- Two of these plates form a fork under a landing leg and carry the pivot of a swinging foot arm.
- Datum: the pivot axis, an M8 bolt. The leg's centre line passes 52 mm from it, square to the bolt.
- Leg: steel tube, 42CrMo4, 30 mm outside diameter, hardened after its fittings are joined on. One plate lies against each flank, so the fork is 30 mm wide inside.
- Between the plates, the bolt clamps a steel sleeve 29.7 mm long, on which the arm turns through 9°.
- Load: a drifting landing puts 350 N sideways on the foot, 330 mm out. Across the fork this becomes about 3.5 kN on each plate, in its own plane and in opposite directions, mostly along the leg.
- 24 a year.

The side load on the foot decides this plate. It tries to twist the arm out of the fork, and each plate sees about 3.1 kN along the leg, 37 mm below the tube's edge. That is about 115 N m.

A parallel lug 28 mm wide and 3 mm thick would reach about 290 MPa there. I widen the plate from 28 mm at its lower end to 70 mm at its root. At the tube's edge it is then 57 mm wide, and the stress falls to about 70 MPa.

The root runs 8 mm past the tube's centre line, so the plate touches the flank along its full width and leaves an edge to weld. The bolt hole is 8.4 mm, close on M8 to limit play.

The plate is laser-cut from 42CrMo4, the leg's own steel, because both are hardened together. Corners of 12 mm radius round off the end at the pin.

CAD program (CadQuery, mm):

```python
"""Pivot ear. Hangs from the outrigger and carries the swing arm's pivot."""

import math
import cadquery as cq

Z_SPOKE = 125
R_PIVOT = 1045
OUTRIGGER_ANGLE = 28
SWING_DROOP = 6
SWING_SHOCK = 315
SWING_FOOT = 335
FOOT_LENGTH = 96
FOOT_DROP = 54
FOOT_ROUND = 12
EAR_T = 3
LUG_RADIUS, LUG_OFFSET, LUG_LAP, GUSSET_BASE = 14, 33, 8, 70
Z_OUTRIGGER = Z_SPOKE - LUG_OFFSET
PIN_HOLE = 8.4
SHOCK_LENGTH = 190


def sin(degrees):
    return math.sin(math.radians(degrees))


def cos(degrees):
    return math.cos(math.radians(degrees))


Z_PIVOT = FOOT_ROUND + (SWING_FOOT + FOOT_LENGTH / 2 - FOOT_ROUND) * sin(SWING_DROOP) + (FOOT_DROP - FOOT_ROUND) * cos(SWING_DROOP)
SWING = cq.Location((R_PIVOT, 0, Z_PIVOT)) * cq.Location((0, 0, 0), (0, 1, 0), SWING_DROOP)
LOWER_EYE = cq.Vector((SWING * cq.Location((SWING_SHOCK, 0, LUG_OFFSET))).toTuple()[0])
UPPER_EYE = LOWER_EYE + cq.Vector(0, 0, SHOCK_LENGTH)
OUTRIGGER_RISE = (UPPER_EYE.z + LUG_OFFSET * cos(OUTRIGGER_ANGLE) - Z_OUTRIGGER) / sin(OUTRIGGER_ANGLE)
R_KNEE = UPPER_EYE.x - LUG_OFFSET * sin(OUTRIGGER_ANGLE) - OUTRIGGER_RISE * cos(OUTRIGGER_ANGLE)
PIVOT_OFFSET = (R_PIVOT - R_KNEE) * sin(OUTRIGGER_ANGLE) - (Z_PIVOT - Z_OUTRIGGER) * cos(OUTRIGGER_ANGLE)  # under the outrigger's rising leg
offset = PIVOT_OFFSET
thickness = EAR_T

plate = (
    cq.Workplane("XY")
    .polyline([
        (-LUG_RADIUS, -LUG_RADIUS),
        (LUG_RADIUS, -LUG_RADIUS),
        (GUSSET_BASE / 2, offset + LUG_LAP),
        (-GUSSET_BASE / 2, offset + LUG_LAP),
    ])
    .close()
    .extrude(thickness)
    .edges("|Z").edges("<Y").fillet(12)
    .edges("|Z").edges(">Y").fillet(3)
    .faces(">Z").workplane(origin=(0, 0, 0))
    .hole(PIN_HOLE)
)

result = plate
```
